The detachable head of a twelve-channel electronic pipette is driven from above through two magnets. This part carries that drive down the head's neck to the rail that moves the pistons. Heights count from the rail's top face.

- Rail: an M5 × 0.8 threaded hole on the axis, 10 mm deep.
- Guide tube to be carried: ground steel, 7 mm bore, 87 mm long. It stands on the rail, is slid on from below and runs in the neck's 8 mm bore.
- Magnet to be held: a 10 × 5 mm disc, rated to 150 °C.
- Drive: a flat rim, 10.2 mm inside and 12.6 mm outside, pushes down at 95 mm. Its own magnet lies 0.1 mm behind that rim. At 0.6 mm apart the magnets pull with 23 N.
- Room: the neck up to 85 mm; above that, a 13 mm hole to pass.
- Push: 12 N in use, 24 N if the motor stalls.
- Steam at 121 °C for 20 minutes, repeatedly.
- 6,000 a year.

The part has to take 24 N down and 23 N up, survive steam, and keep two magnets a set distance apart. PPS-GF40 is stiff and bears 121 °C, and 6,000 a year suits injection moulding.

The cup is moulded round the magnet. Its 0.5 mm lip holds the disc in and, with the 0.1 mm on the drive's side, sets the 0.6 mm gap. The rims take the push, so the magnets never touch. The magnet is magnetised after moulding, because the melt is far hotter than its 150 °C rating.

The shaft is a cross of 2 mm ribs. A solid rod would be 6.9 mm thick and would sink or form voids. The ribs measure 6.9 mm across, which leaves 0.05 mm a side for bonding the 7 mm guide tube.

An M5 stud, 10 mm long, fills the rail's thread. A 2 mm core hole keeps its wall thin as well. At the thread's root the pull gives 23 N / (π/4 × (4² − 2²)) = 2.4 MPa.

The model, in OpenSCAD:

```openscad
// Actuator. A cross-ribbed rod with an M5 stud for the rail. Its cup is moulded round the magnet, with a lip over it.

$fn = 96;

DRAFT = 0.6;
GLUE_GAP = 0.1;
RAIL_Z = 58;
RAIL_H = 10;
STUD_D = 5;
STUD_L = 10;
GUIDE_BORE = 7;
MAGNET_Z = 163;
MAGNET_D = 10;
MAGNET_H = 5;
CUP_D = 12.6;
CUP_LIP = 0.5;
NECK_BORE = 8;

eps = 0.01;

top = MAGNET_Z - RAIL_Z - RAIL_H;
radius = (GUIDE_BORE - GLUE_GAP) / 2;
floor_z = top - CUP_LIP - MAGNET_H;

// A profile of (radius, z) revolved about Z.
module turned(profile) {
    rotate_extrude() polygon(profile);
}

// A round hole up from z = start, d across there, that narrows toward end.
module hole(d, start, end) {
    translate([0, 0, start - eps])
        cylinder(
            h = end - start + eps,
            r1 = d / 2 + eps * tan(DRAFT),
            r2 = d / 2 - (end - start) * tan(DRAFT)
        );
}

module cross_section() {
    intersection() {
        union() {
            square([NECK_BORE, 2], center = true);
            square([2, NECK_BORE], center = true);
        }
        circle(radius);
    }
}

module actuator() {
    difference() {
        union() {
            linear_extrude(floor_z - 1) cross_section();
            turned([
                [0, -STUD_L], [STUD_D / 2, -STUD_L], [STUD_D / 2, 0],
                [radius, 0], [radius, 1.5], [0, 2]
            ]);
            turned([
                [0, floor_z - 2.5], [CUP_D / 2, floor_z - 1.2], [CUP_D / 2, top],
                [MAGNET_D / 2 - 0.8, top], [MAGNET_D / 2 - 0.8, top - CUP_LIP],
                [MAGNET_D / 2, top - CUP_LIP], [MAGNET_D / 2, floor_z], [0, floor_z]
            ]);
        }
        hole(2, -STUD_L, 0);
    }
}

actuator();
```
